Three steel fingers close round the tread of a vehicle wheel and must hold it without marking it or letting it slip. Each finger is a 28 mm round bar, 242 mm long, and needs a soft cover; the wheel, up to 265 mm wide and 34 kg, begins 80 mm from the finger's root and is pressed with about 830 N per finger. At one wheel a minute the cover will wear and should be cheap to replace; thirty are needed a year, for use indoors.

Grip and wear both point to polyurethane. A plain length cut from TPU tube needs no mould, which would not pay for thirty a year.

The three fingers press with about 2,500 N in all, so a 34 kg wheel needs a friction of only 0.13, which this material should give against rubber.

The bore is 28.1 mm and leaves a thin gap for glue on the finger. The outside is 34 mm, so nearly 3 mm of soft wall covers the steel.

At 175 mm long, the sleeve can start 65 mm from the finger's root, 15 mm before the wheel, and end 2 mm short of the tip. The widest wheel's middle, 212 mm from the root, then still lies on it. The ends are cut square.

The part in build123d (millimetres):

```python
"""Finger sleeve."""

from build123d import *

GLUE_GAP = 0.1
STOP_D = 20
BUFFER_D = 25
SWING_BUFFER_D = 60
PEG_D = 24
FINGER_D = 28
SLEEVE_D = 34
SLEEVE_L = 175
SLEEVE_WALL, BUFFER_WALL, SWING_BUFFER_WALL = ((d - pin - GLUE_GAP) / 2 for d, pin in ((SLEEVE_D, FINGER_D), (BUFFER_D, STOP_D), (SWING_BUFFER_D, PEG_D)))


def cut_circle(d):
    Circle(d / 2, mode=Mode.SUBTRACT)


d = SLEEVE_D
wall = SLEEVE_WALL
length = SLEEVE_L

with BuildPart() as tube:
    with BuildSketch():
        Circle(d / 2)
        cut_circle(d - 2 * wall)
    extrude(amount=length)

result = tube.part
```
